This is the front housing of a flat door latch, outdoors, on sheet doors 1.2 to 4 mm thick with a cut-out 26 mm wide, which runs on down past this housing. Measure from the handle's axis at the door's outer face. A hub with a 19 mm collar, 2 to 4 mm behind the face, turns in a flanged bush, 16 outside, whose 7 mm neck starts at 4. The handle is 24 wide with its back 3.6 in front of the door; its rounded head reaches 10.6 above the axis, lifts 40° about a pin 4.5 in front, then turns 240°. Folded, it must not turn, and a 12.6 wide keel 11 to 19 below the axis rests 0.8 behind the face. A cap with a 26 wide mouth is clamped from behind by three M3 screws, at 9.3 above and 9.3 to each side, and at 15.6 below, about 1,170 N each. Nothing may stand over 10 mm off the door. We need 20,000 a year.

The shape is a shallow shell with bosses that all point rearward, so I die cast it in zinc, drawn along the axis, and powder coat it. Only the bush's seat and the screw holes are machined.

The hood is 37.5 wide and 9 high, which laps the cut-out by almost 6 mm each side. A bowl of 28.5 lets the lifted head turn. Below it the channel is 25.2 wide at its mouth, leaving about 0.5 beside the back of the folded lever, so its flanks stop the handle turning. A well takes the keel.

Behind the door a 25.7 spigot locates the cap, and a 21 mm boss carries the bush. The lower screw has no door near its boss, so a bridge 2.2 thick, drafted to 1.7, and 13.5 deep, 12.7 under the well, spans the cut-out: 1,170 × 26/4 = 7.6 N m, about 150 MPa against a yield near 220. The holes are tapped 8.6 deep to take the screws on every door thickness.

The part in FreeCAD (millimetres):

```python
"""Dish."""

import math
import FreeCAD as App
import Part
from FreeCAD import Vector

DRAFT, CORE_DRAFT, WALL, RIB = 1, 2, 2, 1.6
SMALL_R = 0.5
CORE_R = 0.4
BREAK = 0.3
GAP = 0.4
HEIGHT, CROWN_R = 9, 50  # hood and handle share one crowned face
HOOD_W, HOOD_TOP, HOOD_END, HOOD_R, HOOD_CORNER, RIM = 37.5, 23, -19, 39, 7.5, 2
CREST_W, CREST_TOP, CREST_R, CREST_CORNER, CREST_BLEND = 31, 16, 23, 4, 2
BOWL_D, CHANNEL_W, CHANNEL_BLEND = 28.5, 25.2, 2
BOWL_KNEE, BOWL_NECK, CHANNEL_FLOOR, WELL_W = -4, 22.6, -1.2, 12.6
BROW_END, BROW_DEPTH, BROW_CORNER = 12, 4, 10  # hollow behind the hood's top
SPIGOT_W, SPIGOT_L, SPIGOT_CORNER = 25.7, 5.5, 3  # pilots the cap, through a cut-out 26 wide in a door of 1.2 to 4
BUSH_D = 16
BUSH_L = 8
BUSH_T = 1
BEARING_OD = 21
SCREW_D = 3
TAP_DRILL = 2.5
SCREW_AT = 9.3
BOSS_END = 10.5
LOW_SCREW_Y = -15.6
LOW_BOSS_END = 13.5
BOSS_D, TAP_DEPTH, DRILL_DEPTH, BRIDGE_T = 6, 8.6, 9.4, 2.2
KEEL_BACK = 0.1
GUARD_T = 0.7
COLLAR_D = 19
COLLAR_FACE = 2
COLLAR_BACK = 4
BEARING_END = COLLAR_BACK + BUSH_L - BUSH_T
WELL_FLOOR = KEEL_BACK + GUARD_T
SCREWS = [(side * SCREW_AT, SCREW_AT) for side in (-1, 1)]
BOSSES = [*[(x, y, BOSS_END) for x, y in SCREWS], (0, LOW_SCREW_Y, LOW_BOSS_END)]

ORIGIN, X, Z = Vector(0, 0, 0), Vector(1, 0, 0), Vector(0, 0, 1)


def slope(length, angle=DRAFT):
    return length * math.tan(math.radians(angle))


def outline(z, start, *moves):
    """A closed wire at height z. A move holds its end point, or a mid and an end point for an arc."""
    edges = []
    here = Vector(*start, z)
    for move in moves:
        points = [here] + [Vector(x, y, z) for x, y in move]
        curve = Part.Arc(*points) if len(points) == 3 else Part.LineSegment(*points)
        edges.append(curve.toShape())
        here = points[-1]
    return Part.Wire(edges)


def block(width, length, height, x=0, y=0, z=0, draft=DRAFT):
    """A drafted block, centred on x and y, that narrows upwards from z."""
    w, l, inset = width / 2, length / 2, slope(height, draft)
    wedge = Part.makeWedge(-w, 0, -l, inset - l, inset - w, w, height, l, l - inset, w - inset)
    wedge.Placement = App.Placement(Vector(x, y, z), App.Rotation(X, 90))
    return wedge


def rounded_block(width, corner, height, z=0, draft=DRAFT):
    """A drafted square block with rounded corners."""
    wires = []
    for level, inset in ((z, 0), (z + height, slope(height, draft))):
        h, c = width / 2 - inset, width / 2 - corner
        m = c + (corner - inset) * math.sqrt(0.5)
        wires.append(
            outline(
                level,
                (-c, -h),
                [(c, -h)],
                [(m, -m), (h, -c)],
                [(h, c)],
                [(m, m), (c, h)],
                [(-c, h)],
                [(-m, m), (-h, c)],
                [(-h, -c)],
                [(-m, -m), (-c, -h)],
            )
        )
    return Part.makeLoft(wires, True, True)


def across(*profile):
    """A prism across the whole hood from (y, z) corners."""
    corners = [Vector(-HOOD_W, y, z) for y, z in profile]
    return Part.Face(Part.makePolygon(corners + corners[:1])).extrude(Vector(2 * HOOD_W, 0, 0))


def crown():
    """All that lies behind the crowned front."""
    return Part.makeCylinder(CROWN_R, 4 * CROWN_R, Vector(0, -2 * CROWN_R, CROWN_R - HEIGHT), Vector(0, 1, 0))


def crown_edges(shape):
    """Edges of the crowned front."""
    for face in shape.Faces:
        if isinstance(face.Surface, Part.Cylinder) and face.Surface.Radius > CROWN_R / 2:
            return face.Edges


def turned(profile):
    """A solid of revolution about Z from (diameter, z) corners."""
    corners = [Vector(0, -d / 2, z) for d, z in profile]
    return Part.Face(Part.makePolygon(corners + corners[:1])).revolve(ORIGIN, Z, 360)


def hood_outline(z, inset, width, top, radius, corner):
    half, top, radius, corner = width / 2 - inset, top - inset, radius - inset, corner - inset
    end = HOOD_END - GAP + slope(-z)  # overlong, trimmed later
    centre = top - radius
    x, rise = half - corner, ((radius - corner) ** 2 - (half - corner) ** 2) ** 0.5
    y = centre + rise
    share = radius / (radius - corner)
    tip_x, tip_y = x * share, centre + rise * share
    a = math.atan2(rise, x) / 2
    mid_x, mid_y = x + corner * math.cos(a), y + corner * math.sin(a)
    return outline(
        z,
        (-half, y),
        [(-half, end)],
        [(half, end)],
        [(half, y)],
        [(mid_x, mid_y), (tip_x, tip_y)],
        [(0, top), (-tip_x, tip_y)],
        [(-mid_x, mid_y), (-half, y)],
    )


def hood(wall=0):
    """Rim and bevel of the hood, or the room inside them."""
    base, crest = (HOOD_W, HOOD_TOP, HOOD_R, HOOD_CORNER), (CREST_W, CREST_TOP, CREST_R, CREST_CORNER)
    outlines = [
        hood_outline(0, wall, *base),
        hood_outline(wall / 3 - RIM, wall + slope(RIM, CORE_DRAFT), *base),
        hood_outline(wall / 3 - HEIGHT - GAP, wall, *crest),
    ]
    return Part.makeLoft(outlines, True, True)


# The brow's hollow stops at a rounded square around the bowl
brow_half = BOWL_D / 2 + RIB
brow_c = brow_half - BROW_CORNER
brow_a = math.asin((BROW_END - brow_c) / BROW_CORNER)
brow_x = brow_c + BROW_CORNER * math.cos(brow_a)
brow_flare = slope(BROW_DEPTH, CORE_DRAFT)
brow = across(
    (BROW_END, -BROW_DEPTH),
    (BROW_END - brow_flare, 0),
    (BROW_END + HOOD_TOP, 0),
    (BROW_END + HOOD_TOP, -BROW_DEPTH),
)
brow = brow.cut(rounded_block(2 * brow_half, BROW_CORNER, BROW_DEPTH, -BROW_DEPTH, CORE_DRAFT))

# Its two corners open from a point into a small radius
corner = Vector(brow_x, BROW_END, -BROW_DEPTH)
notch = Part.Face(
    Part.makePolygon(
        [corner, corner + Vector(0, -1, 0), corner + Vector(-math.cos(brow_a), -math.sin(brow_a), 0), corner]
    )
).extrude(Vector(0, 0, BROW_DEPTH))
sectors = []
for side, start in ((1, 180 + math.degrees(brow_a)), (-1, 270)):
    tip = Vector(side * brow_x, BROW_END, -BROW_DEPTH)
    sector = Part.makeCone(0, brow_flare, BROW_DEPTH, tip, Z, 90 - math.degrees(brow_a))
    sector.rotate(tip, Z, start)
    sectors.append(sector)
brow = brow.cut([notch, notch.mirror(ORIGIN, X)]).fuse(sectors)
brow = hood(RIB).common(brow)

dish = hood().common(crown())
dish = dish.cut(
    across(
        (HOOD_END - slope(HEIGHT), HEIGHT),
        (HOOD_END + slope(2 * HEIGHT), -2 * HEIGHT),
        (2 * HOOD_END, -2 * HEIGHT),
        (2 * HOOD_END, HEIGHT),
    )
)
crest_edges = sorted(crown_edges(dish), key=lambda e: e.CenterOfMass.y)[1:]  # all but the end's
dish = dish.makeFillet(CREST_BLEND, crest_edges)

# Bowl and channel: the flanks keep the folded lever from turning
blend_x = CHANNEL_W / 2 + CHANNEL_BLEND
blend_y = -(((BOWL_D / 2 + CHANNEL_BLEND) ** 2 - blend_x**2) ** 0.5)
blend_a = math.atan2(-blend_y, blend_x) / 2


def recess_outline(z):
    inset = slope(z + HEIGHT)
    half, bowl_r, blend_r = CHANNEL_W / 2 - inset, BOWL_D / 2 - inset, CHANNEL_BLEND + inset
    share = bowl_r / (BOWL_D / 2 + CHANNEL_BLEND)
    mid_x, mid_y = blend_x - blend_r * math.cos(blend_a), blend_y + blend_r * math.sin(blend_a)
    return outline(
        z,
        (-half, 2 * HOOD_END),
        [(half, 2 * HOOD_END)],
        [(half, blend_y)],
        [(mid_x, mid_y), (blend_x * share, blend_y * share)],
        [(0, bowl_r), (-blend_x * share, blend_y * share)],
        [(-mid_x, mid_y), (-half, blend_y)],
        [(-half, 2 * HOOD_END)],
    )


recess = Part.makeLoft([recess_outline(-HEIGHT - GAP), recess_outline(BOWL_KNEE)], True, True)
dish = dish.cut(recess)
recess_rim = [
    e
    for e in crown_edges(dish)
    if abs(e.CenterOfMass.x) < BOWL_D / 2 and HOOD_END + 1 < e.CenterOfMass.y < BOWL_D / 4
]
dish = dish.makeFillet(SMALL_R, recess_rim)
knee = 2 * slope(HEIGHT + BOWL_KNEE)
dish = dish.cut(
    block(CHANNEL_W - knee, 2 * -HOOD_END, CHANNEL_FLOOR - BOWL_KNEE, y=HOOD_END, z=BOWL_KNEE, draft=CORE_DRAFT)
)
dish = dish.cut(brow)

# Spigot in the door's cut-out, bearing and screw bosses
bearing_l = BEARING_END - SPIGOT_L
bearing = Part.makeCone(BEARING_OD / 2, BEARING_OD / 2 - slope(bearing_l), bearing_l, Vector(0, 0, SPIGOT_L))
bearing.rotate(ORIGIN, Z, 45)  # seam inside a screw boss
spigot = rounded_block(SPIGOT_W, SPIGOT_CORNER, SPIGOT_L).fuse(bearing)
foot = min(spigot.Edges, key=lambda e: e.CenterOfMass.distanceToPoint(Vector(0, 0, SPIGOT_L)))
dish = dish.fuse(spigot.makeFillet(SMALL_R, [foot]))
dish = dish.fuse(block(WELL_W + 2 * WALL, -HOOD_END, WELL_FLOOR + WALL, y=HOOD_END / 2))
for x, y, end in BOSSES:
    length = end - WELL_FLOOR
    base = Vector(x, y, WELL_FLOOR)
    boss = Part.makeCone(BOSS_D / 2 + slope(length), BOSS_D / 2, length, base)
    boss.rotate(base, Z, math.degrees(math.atan2(-SCREW_AT, -x)))  # seam inside the bearing or the bridge
    dish = dish.fuse(boss)

# A bridge carries the lower screw's pull across the cut-out, into two cheeks that lengthen the spigot
for side in (-1, 1):
    dish = dish.fuse(block(WALL, -HOOD_END / 2, SPIGOT_L, x=side * (SPIGOT_W - WALL) / 2, y=HOOD_END * 3 / 4))
dish = dish.fuse(block(SPIGOT_W, BRIDGE_T, LOW_BOSS_END, y=HOOD_END + BRIDGE_T / 2))

# Room for the head's top to dive, the hub's collar and the head's keel, whose scratch guard lands on the well's floor
seat, floor = COLLAR_D + 2 * GAP, COLLAR_BACK + BREAK
bowl = turned([(0, BOWL_KNEE), (BOWL_D - knee, BOWL_KNEE), (BOWL_NECK, 0), (seat + BREAK, COLLAR_FACE), (seat, floor), (0, floor)])
dish = dish.cut(bowl.makeFillet(CORE_R, [e for e in bowl.Edges if e.BoundBox.ZMin > COLLAR_BACK]))
well_depth = WELL_FLOOR - BOWL_KNEE
flare = 2 * slope(well_depth, CORE_DRAFT)
dish = dish.cut(
    block(WELL_W + flare, 2 * -HOOD_END + flare, well_depth, y=HOOD_END, z=BOWL_KNEE, draft=CORE_DRAFT)
)

dish = dish.cut(Part.makeCylinder(BUSH_D / 2, BEARING_END))

# A blind hole from the rear, with the drill's point
screw_hole = turned(
    [
        (0, 0),
        (SCREW_D, 0),
        (SCREW_D, -TAP_DEPTH),
        (TAP_DRILL, -TAP_DEPTH),
        (TAP_DRILL, -DRILL_DEPTH),
        (0, -DRILL_DEPTH - slope(TAP_DRILL / 2, 31)),
    ]
)
for x, y, end in BOSSES:
    dish = dish.cut(screw_hole.translated(Vector(x, y, end)))

result = dish.removeSplitter()
Part.show(result)
```
